- Holds a domed lens in a plush toy's face for good, and frames the eye. A child must not be able to pull it off.
- Datum: the lens axis, with height measured from the flat seat, in mm.
- The lens has a lip 35.4 across and 1 high, standing on the seat. Above the lip it is 34 across.
- The seat belongs to an ABS face plate. Its side wall is 37.9 across and 0.5 high; outside that lies a recess floor 43.5 across.
- The face surface is 4 above the seat toward the nose. It curves down to about 2.4 above the seat at the recess's edge toward the cheek.
- Four windows, each 7.5 wide, lie round the seat at 90° steps. The upper one on the nose side, 57° above the line between the eyes, runs outward from the seat's wall to 23.8 from the axis. A fur-ring hook, 1 thick, passes through it at 22 from the axis and needs its room.
- A press on the lens goes into the seat, not into this part.
- Indoor use; 60,000 a year, two in each toy.

Holding for good, with under 1 mm of foot beside the lens, rules out screws, and a snap could be prised open. The rim is therefore welded by ultrasound. It is injection moulded in ABS, the same plastic as its seat.

It is 37.5 mm across, with 0.2 mm of play a side in the seat. A pocket 35.6 mm across takes the lip, and a bore of 34.3 mm overlaps the lip by 0.55 mm. As moulded, the foot carries a ridge 0.6 mm wide and 0.3 mm high. The weld melts this ridge into the play and sinks the rim onto the lip.

At 2.3 mm high it stays 1.7 mm below the face toward the nose, but only about 0.1 mm below it toward the cheek. Its outer edge is rounded to 0.8 mm, so fingers find little to grip. A key 7.1 mm wide lies in the upper window on the nose side, sets the rim's turn and takes the gate. It stops 21.3 mm from the axis, 0.2 mm short of the hook. The rim is painted everywhere but on the weld face.

The part in FreeCAD (millimetres):

```python
"""Eye rim."""

import math
import FreeCAD as App
import Part
from FreeCAD import Vector

PLAY = 0.2
WINDOW_WIDTH = 7.5
RIM_D, RIM_BORE, RIM_HEIGHT, RIM_KEY = 37.5, 34.3, 2.3, 21.3
WELD_RIDGE = 0.3  # the rim's energy director
WELD_FLASH = WELD_RIDGE ** 2 / PLAY  # how high its melt rises in the seat, round the rim's foot
LENS_LIP_D = 35.4
LENS_LIP = 1
LENS_PLAY = 0.1


def make_eye_rim(welded=True):
    """Goes over the lens's lip from the front and is welded into its seat; its key lies in the window toward the nose.
    As moulded it stands on its energy director. The weld melts that into a bead of flash, and so sinks the rim onto the lip."""
    r, bore, lip = RIM_D / 2, RIM_BORE / 2, LENS_LIP_D / 2 + LENS_PLAY
    weld = (r + lip) / 2
    flash = [(r + PLAY, 0), (r + PLAY, WELD_FLASH), (r, WELD_FLASH)]
    ridge = [(weld - WELD_RIDGE, 0), (weld, -WELD_RIDGE), (weld + WELD_RIDGE, 0), (r, 0)]
    profile = [(bore, LENS_LIP), (lip, LENS_LIP), (lip, 0), *(flash if welded else ridge), (r - 0.05, RIM_HEIGHT), (bore + 0.05, RIM_HEIGHT)]
    points = [Vector(x, 0, z) for x, z in profile]
    face = Part.Face(Part.makePolygon(points + points[:1]))
    rim = face.revolve(Vector(0, 0, 0), Vector(0, 0, 1), 360)
    top_outer = [e for e in rim.Edges
                 if isinstance(e.Curve, Part.Circle)
                 and abs(e.CenterOfMass.z - RIM_HEIGHT) < 1e-4
                 and abs(e.Curve.Radius - (r - 0.05)) < 1e-4]
    rim = rim.makeFillet(0.8, top_outer)

    # the key, rooted inside the rim's wall
    w = WINDOW_WIDTH / 2 - PLAY
    root = math.sqrt((r - 0.1) ** 2 - w ** 2)
    tip = math.sqrt(RIM_KEY ** 2 - w ** 2)
    key = Part.Face(Part.Wire([
        Part.LineSegment(Vector(root, -w, 0), Vector(tip, -w, 0)).toShape(),
        Part.Arc(Vector(tip, -w, 0), Vector(RIM_KEY, 0, 0), Vector(tip, w, 0)).toShape(),
        Part.LineSegment(Vector(tip, w, 0), Vector(root, w, 0)).toShape(),
        Part.LineSegment(Vector(root, w, 0), Vector(root, -w, 0)).toShape(),
    ])).extrude(Vector(0, 0, LENS_LIP))
    return rim.fuse(key).removeSplitter()


result = make_eye_rim()  # as welded; the mould is cut from make_eye_rim(welded=False), which has the ridge and no flash
Part.show(result)
```
